Two fingers of a child's prosthetic hand share one hinge pin at the knuckles; a second pin from the other side serves the other two. Each must push in from its side and lock without tools.

Distances run inward from the outer lug's face. Lugs fill 0 to 3.7, 9.7 to 17.7 and from 23.7 mm on. In the 6 mm slots between them turn links with 5.2 mm wide tongues and 5.2 mm bores, through 90°. The lugs' hole is 5 mm, with an upright flat 1.9 mm off the axis, on the left as seen from the outer lug's face. The head's pocket is 6.6 × 4.6 mm and 1.4 mm deep. A lip from 25 to 26.2 mm cuts the hole off at 2.2 mm from its axis, on the upper side; a pocket opens behind it. The opposite pin begins beyond 27.7 mm.

Either link may press with 110 N, from below. No lubricant; splashes. We use 80 a year.

Both links need an unbroken bearing, including the inner one, which lies close to the catch. So a solid core runs the whole 27.4 mm, and a separate prong lies under its sloping crown for the last 9 mm. The prong is on the upper side, away from the links' push.

The core is weakest beside the prong. There 110 N over a 5.2 mm tongue in a 6 mm slot gives 94 N mm, and with a modulus of about 3.8 mm³ some 25 MPa, which solid PLA carries along its layers.

The prong is 1.3 mm thick. Its barb catches the lip by 0.5 mm and is strained about 1.1% going in.

The shank is 4.8 mm round with a flat 1.8 mm off its axis. The flat keys the pin and is its bed in the printer, so that the split stands upright, free of support. The head is 6.2 mm wide and as thick as its pocket is deep, so it ends flush with the lug.

CAD program (build123d, mm):

```python
"""Knuckle pin, along X from the face of its head, lying on its flat as printed. In the hand +Y is up."""

import math
from build123d import *

LEAD = 0.3  # lead-in of bores and pins
END_PLAY = 0.1
PIN_D, PIN_FLAT = 4.8, 1.8  # printed lying on one flat, this far from the axis, which also keys it one way round
HEAD_L = 1.4
HEAD_W = 6.2
HEAD_R = 0.5
PRONG_Y, PRONG_TOP, PRONG_L = (0.6, 1.9), 0.6, 9  # the core ends on the pin's axis, and the first two are measured from it
CROWN_SLOPE, CROWN_GAP = 40, 0.9  # the crown's underside rises from the axis, so far above the prong that their layers can't fuse
CATCH, BARB_L, BARB_LAND, BARB_PLAY = 0.5, 1, 0.4, 0.2
LIP_GAP = 0.3
LIP_Y = PRONG_Y[1] + LIP_GAP
LUG_X = 27.7
KNUCKLE_CATCH_X = 1.5
KNUCKLE_PIN_L = LUG_X - KNUCKLE_CATCH_X + BARB_PLAY + BARB_L
CENTRED, LOW = Align.CENTER, Align.MIN


def tan(degrees):
    return math.tan(math.radians(degrees))


def pin_shank(d, flat, start, end):
    """A round along X, with a flat underneath."""
    with BuildSketch(Plane.YZ.offset(start), mode=Mode.PRIVATE) as section:
        Circle(d / 2)
        with Locations((0, -flat)):
            Rectangle(d, d, align=(CENTRED, Align.MAX), mode=Mode.SUBTRACT)
    extrude(section.sketch, end - start)


def pin_head(d, flat, width, radius, play=0):
    """A head as thick as its shank, or with play the pocket for it."""
    with BuildSketch(Plane.YZ.offset(HEAD_L), mode=Mode.PRIVATE) as head:
        with Locations((0, -flat - play)):
            RectangleRounded(width + 2 * play, d / 2 + flat + 2 * play, radius, align=(CENTRED, LOW))
    extrude(head.sketch, -HEAD_L * (2 if play else 1))


length = KNUCKLE_PIN_L
head_w = HEAD_W
head_r = HEAD_R

root, barb = length - PRONG_L, length - BARB_L
inner, back = PRONG_Y
rise = LIP_Y + CATCH - PIN_D / 2
with BuildPart(mode=Mode.PRIVATE) as room:  # the corner that the core leaves to the prong
    with BuildSketch(Plane.YZ.offset(root)):
        Polygon((0, 0), (0, -PIN_D), (PIN_D, -PIN_D), (PIN_D, PIN_D * tan(CROWN_SLOPE)), align=None)
    extrude(amount=PRONG_L)
with BuildPart(mode=Mode.PRIVATE) as prong:
    pin_shank(PIN_D, PIN_FLAT, 0, barb)
    for x, out in ((barb, rise), (barb + BARB_LAND, rise), (length, rise - CATCH - END_PLAY)):  # the barb is the shank's own round, set out, with a ramp
        with BuildSketch(Plane.YZ.offset(x)):
            with Locations((out, 0)):
                Circle(PIN_D / 2)
    loft(ruled=True)
    with BuildSketch(Plane.XY.offset(-PIN_FLAT)):
        Polygon((root, inner - LEAD), (root + LEAD, inner), (length, inner), (length, PIN_D), (barb, PIN_D), (barb, back), (root + LEAD, back), (root, back + LEAD), align=None)
    extrude(amount=PIN_FLAT + PRONG_TOP, mode=Mode.INTERSECT)
    add(room.part.moved(Pos(0, 0, -CROWN_GAP)), mode=Mode.INTERSECT)
with BuildPart() as pin:
    pin_shank(PIN_D, PIN_FLAT, 0, length)
    chamfer(pin.faces().sort_by(Axis.X)[-1].edges(), LEAD)
    add(room.part, mode=Mode.SUBTRACT)
    add(prong.part)
    pin_head(PIN_D, PIN_FLAT, head_w, head_r)

result = pin.part
```
